We need a carrier for a small fork sensor along the side of a linear axis, three an axis, 900 a year. Datum: the axis' centre plane and the bed. The body's upper side face is at y −28.5, from z 52.5 to 62.3, with a T-slot at z 57.5 for M3 square nuts. The user chooses a place along it and clamps the carrier there. The sensor's foot must lie at z 44, centred on y −39.5. It is 22.2 long and 13.6 wide, fixed by two M3 screws 7 mm apart across it, 3.5 mm from one end, with nuts underneath. A plug adds 6 mm at its other end, and the lead needs room to loop back. It must be possible to mount the sensor pointing either way. Below, the body's shoulder is at z 36 and carries screw heads 5 mm high, every 100 mm. Above, a carriage passes at z 63.

This is an angle: one leg against the slot, one shelf under the sensor. It is laser cut from 1.5 mm DC01, bent once with a 1 mm inner radius and zinc plated.

The upright leg ends at z 61, under the passing carriage. Two 3.4 mm holes at z 57.5, 46 mm apart, meet the slot nuts and keep the plate from tilting. The shelf's top is at z 44 and its underside at 42.5, 1.5 mm above the screw heads on the shoulder. The sensor's nuts hang lower, so they must stand between those heads. The shelf reaches y −46.5, just past the sensor's edge at −46.3.

At 53 mm long it holds sensor and plug, 28.2 mm, and leaves nearly 25 mm for the lead's loop. Pairs of 3.2 mm holes lie 3.5 mm from both ends, so the same plate takes the sensor pointing either way. Two more pairs sit 3 mm from the middle.

CAD program (CadQuery, mm):

```python
"""Sensor plate."""

import cadquery as cq

CLEAR = {2.5: 2.9, 3: 3.4, 4: 4.5, 5: 5.5}
BAND_W = 57
SLOT_Z = 57.5
SENSOR_Y = -39.5
SENSOR_HOLE_X = 3.5
SENSOR_HOLE_PITCH = 7
SHELF_L, SHELF_T, SHELF_Z, SHELF_EDGE, SHELF_TOP, SHELF_R, SHELF_SPARE_X, SHELF_HOLE_D = 53, 1.5, 44, -46.5, 61, 1, 3, 3.2
SHELF_SCREW_X = SHELF_L / 2 - SENSOR_HOLE_X
SHELF_HOLES = [(a * x, SENSOR_Y + b * SENSOR_HOLE_PITCH / 2) for x in (SHELF_SCREW_X, SHELF_SPARE_X) for a in (-1, 1) for b in (-1, 1)]
SIDES = (-1, 1)


wall = -BAND_W / 2
plate = (
    cq.Workplane("YZ")
    .moveTo(SHELF_EDGE, SHELF_Z - SHELF_T)
    .lineTo(wall - SHELF_T - SHELF_R, SHELF_Z - SHELF_T)
    .tangentArcPoint((wall, SHELF_Z + SHELF_R), relative=False)
    .lineTo(wall, SHELF_TOP)
    .lineTo(wall - SHELF_T, SHELF_TOP)
    .lineTo(wall - SHELF_T, SHELF_Z + SHELF_R)
    .tangentArcPoint((wall - SHELF_T - SHELF_R, SHELF_Z), relative=False)
    .lineTo(SHELF_EDGE, SHELF_Z)
    .close()
    .extrude(SHELF_L / 2, both=True)
    .edges("(|Z and <Y) or (|Y and >Z)")
    .fillet(SHELF_R)
)
plate = (
    plate.copyWorkplane(cq.Workplane("XY", origin=(0, 0, SHELF_Z)))
    .pushPoints(SHELF_HOLES)
    .hole(SHELF_HOLE_D, SHELF_T)
)
plate = (
    plate.copyWorkplane(cq.Workplane("XZ", origin=(0, wall - SHELF_T, 0)))
    .pushPoints([(s * SHELF_SCREW_X, SLOT_Z) for s in SIDES])
    .hole(CLEAR[3], SHELF_T)
)

result = plate
```
